Castors throw dust and water up through the 136 mm holes in a vehicle's base plate, and the electronics stand open just above it. Each hole needs a guard round a swivelling twin wheel that sweeps a radius of 64 mm near the plate and reaches 43 mm above it; the castor's 76 mm square head must pass up through the guard from below, to a seat at height 72, with its underside at 65. At the rear the wheel also rises up to 4.5 mm and the head sinks up to 4, while at the front two steel legs stand 140 mm apart; M4 threads in the plate lie 76 mm either side of the swivel axis, at the front on a line square to the one through the two legs, and 2,000 guards are needed a year.

At 2,000 a year a small mould pays, and ABS 2 mm thick is enough for a part that carries only splashes. The shape is a bell that follows the wheel's sweep. Its inside radius is 67 at the plate, 3 mm outside the wheel, and narrows to 56 at a roof 49 high. That leaves 6 mm over the tread, more than the 4.5 that a rear wheel rises.

A square neck, 79 mm inside, lets the 76 mm head through. It ends at height 60, so 5 mm remain under the head when it sits level and about 1 when it has sunk.

Outside, the bell is 138 across and fits between the legs. Two ears, 3 thick and 14 wide, take the M4 screws. The lower wall, neck and ears have 1° of draft and the bell tapers upward, so the part leaves the mould along its axis without slides.

CAD program (FreeCAD, mm):

```python
"""Castor well. It keeps what the treads throw up out of the body."""

import math
import FreeCAD as App
import Part
from FreeCAD import Vector

WELL_T, WELL_R, WELL_KNEE, WELL_ROOF, WELL_NECK = 2, 67, 18, (56, 49), (79, 9, 60)  # a well closes round each castor: inside radius, and heights above the base
WELL_EAR, WELL_SCREW_R = (14, 3), 76


def tan(a):
    return math.tan(math.radians(a))


CLEAR = {3: 3.4, 4: 4.5, 5: 5.5, 6: 6.6, 8: 9, 10: 11}


def turned(*profile):
    """A solid of revolution about z from (radius, z) corners."""
    points = [Vector(r, 0, z) for r, z in profile]
    face = Part.Face(Part.makePolygon(points + points[:1]))
    return face.revolve(Vector(0, 0, 0), Vector(0, 0, 1), 360)


def outline(centres, r, z):
    """A wire round equal arcs, with their centres counterclockwise from the lower right."""
    n = len(centres)
    step = 360 / n
    arcs = [
        Part.makeCircle(r, Vector(x, y, z), Vector(0, 0, 1), i * step - 90, (i + 1) * step - 90)
        for i, (x, y) in enumerate(centres)
    ]
    edges = []
    for i, arc in enumerate(arcs):
        following = arcs[(i + 1) % n]
        edges += [arc, Part.makeLine(arc.Vertexes[-1].Point, following.Vertexes[0].Point)]
    return Part.Wire(edges)


def tapered(centres, r, z, height, taper=1):
    """A rounded outline raised from z, with its sides leaning inwards."""
    bottom = outline(centres, r, z)
    top = outline(centres, r - height * tan(taper), z + height)
    return Part.makeLoft([bottom, top], True, True)


def holes(points, d, z0=-500, z1=500):
    return [Part.makeCylinder(d / 2, z1 - z0, Vector(x, y, z0)) for x, y in points]


WELL_SCREWS = [(-WELL_SCREW_R, 0), (WELL_SCREW_R, 0)]


def well_form(t):
    """The room inside a castor's well (t = 0), or its outside: a bell with a square neck that the castor's plate passes from below."""
    (r, roof), (side, corner, top) = WELL_ROOF, WELL_NECK
    bell = turned((0, 0), (WELL_R + t, 0), (WELL_R + t - WELL_KNEE * tan(1), WELL_KNEE), (r + t, roof + t), (0, roof + t))
    c = side / 2 - corner
    neck = tapered([(c, -c), (c, c), (-c, c), (-c, -c)], corner + t, roof, top - roof)
    return bell.fuse(neck).removeSplitter()


ears = tapered([(WELL_SCREW_R, 0), (-WELL_SCREW_R, 0)], WELL_EAR[0] / 2, 0, WELL_EAR[1])
well = ears.fuse(well_form(WELL_T)).removeSplitter()
well = well.cut(well_form(0))
for hole in holes(WELL_SCREWS, CLEAR[4]):
    well = well.cut(hole)

result = well.removeSplitter()
Part.show(result)
```
